This shaft is the last step-down before the fingers of an electric hand. A wheel drives it, and it drives a toothed sector on the finger shaft with up to 12.8 N m there, 4 N m here.

Measure from the inner face of the lower plate; the upper plate's inner face is at 40 mm. Each plate has a bronze bush, 5 mm bore (closing by 0.02 mm when pressed), 3.8 mm long, with a flange standing 0.5 mm inward. The sector lies from 27.5 to 34.5 mm: 38 teeth, module 1, profile shift -0.3, axis 25 mm away. The wheel is 4.7 mm thick, sits from 34.7 to 39.4 mm and has a hexagonal hole 8 mm across flats. It comes on from the upper end. Between 24.4 and 27.4 mm a moving link passes 7.6 mm from the axis.

Speed is below 30 rpm, in grease. Volume: 30 a year.

At 25 mm from a 38-tooth sector the pinion has 12 teeth. A profile shift of +0.3 keeps them from being undercut. They carry 12.8 N m / 19 mm = 670 N on a 7 mm face, roughly 320 MPa in the root at a form factor of 0.3, which calls for case-hardened 16MnCr5. Pinion and shaft are one piece, so this torque crosses no joint between them.

The teeth are 7.3 mm long, a little more than the sector. Their tips reach 7.3 mm from the axis, inside the link's path. Above them a hexagon, 7.96 mm across flats, takes the wheel, which stops against the pinion's end. Its corners stay below the 10.1 mm tooth root, so the hob passes over it.

The long plain part is 8 mm thick. The sector's push bends it next to the teeth with about 5 N m, or 100 MPa. Both journals are ground to 4.94 mm after hardening. The shoulders are 38.8 mm apart, which leaves 0.1 mm of float at each flange.

The part in CadQuery (millimetres):

```python
"""Layshaft. z = 0 is its lower end, 3.3 mm below the inner face of the lower plate."""

import math
import cadquery as cq

RUN, PRESS, EDGE = 0.04, 0.04, 0.3
PINION_TEETH = 12
WHEEL_T = 4.7
SECTOR_M = 1
SHIFT, BACKLASH = 0.3, 0.08  # the pinion's profile shift, and how much thinner each tooth is cut for play; in modules


def toward(start, length, angle):
    return start[0] + length * math.cos(math.radians(angle)), start[1] + length * math.sin(math.radians(angle))


def length(steps):
    return sum(step[1] for step in steps)


BUSH_BORE = 5
JOURNAL = BUSH_BORE - RUN - PRESS / 2  # a bush closes as it is pressed in
WHEEL_HEX = 8
HEX_PLAY = 0.04
LAYSHAFT = [(JOURNAL, 3.9), (8, 26.8), (SECTOR_M * (PINION_TEETH + 2 + 2 * SHIFT), 7.3), (9.3, WHEEL_T), (JOURNAL, 3.9)]


def flank(steps, edge=EDGE):
    """The (radius, z) corners of a stepped outside, with every proud corner chamfered."""
    points, z = [], 0
    for k, (d, long) in enumerate(steps):
        drops = [(d - steps[j][0]) / 2 if 0 <= j < len(steps) else 9 for j in (k - 1, k + 1)]
        a, b = (max(min(edge, drop / 2, long / 4, d / 10), 0) for drop in drops)
        points += [(d / 2 - a, z)] * (a > 0) + [(d / 2, z + a), (d / 2, z + long - b)] + [(d / 2 - b, z + long)] * (b > 0)
        z += long
    return points


def tooth_outline(module, teeth, shift=0.0, addendum=1.0, dedendum=1.25, backlash=BACKLASH):
    """For each involute tooth its two flanks as points, with the first tooth on +X."""
    pitch = module * teeth / 2
    base, root, tip = pitch * math.cos(math.radians(20)), pitch + module * (shift - dedendum), pitch + module * (shift + addendum)
    involute = lambda r: math.sqrt(max(r / base, 1) ** 2 - 1) - math.acos(min(base / r, 1))
    half = module * (math.pi / 2 + 2 * shift * math.tan(math.radians(20)) - backlash) / (2 * pitch) + involute(pitch)
    side = [(r, math.degrees(half - involute(r))) for r in (root + (tip - root) * k / 5 for k in range(6))]
    return [[[toward((0, 0), r, 360 * k / teeth + way * a) for r, a in side[::-way]] for way in (-1, 1)] for k in range(teeth)]


def gaps(z, module, teeth, shift):
    """What the hob takes out of a blank."""
    flanks = [side for tooth in tooth_outline(module, teeth, shift) for side in tooth]
    outline = cq.Workplane("XY", origin=(0, 0, z)).circle(module * (teeth / 2 + 2)).moveTo(*flanks[0][0])
    for side, following in zip(flanks, flanks[1:] + flanks[:1]):
        outline = outline.spline(side[1:], includeCurrent=True).lineTo(*following[0])
    return outline.close()


def hex_flats(flats, z):
    """What the mill takes off a shaft to leave a hexagon that slips into a broached hole."""
    corners = (flats - HEX_PLAY) / math.cos(math.radians(30))
    return cq.Workplane("XY", origin=(0, 0, z)).circle(flats).polygon(6, corners)


steps = LAYSHAFT
shaft = (
    cq.Workplane("XZ")
    .polyline([(0, 0), *flank(steps), (0, length(steps))])
    .close()
    .revolve(360, (0, 0, 0), (0, 1, 0))
    .cut(gaps(length(steps[:2]), SECTOR_M, PINION_TEETH, SHIFT).extrude(steps[2][1]))
    .cut(hex_flats(WHEEL_HEX, length(steps[:3])).extrude(steps[3][1]))
)

result = shaft
```
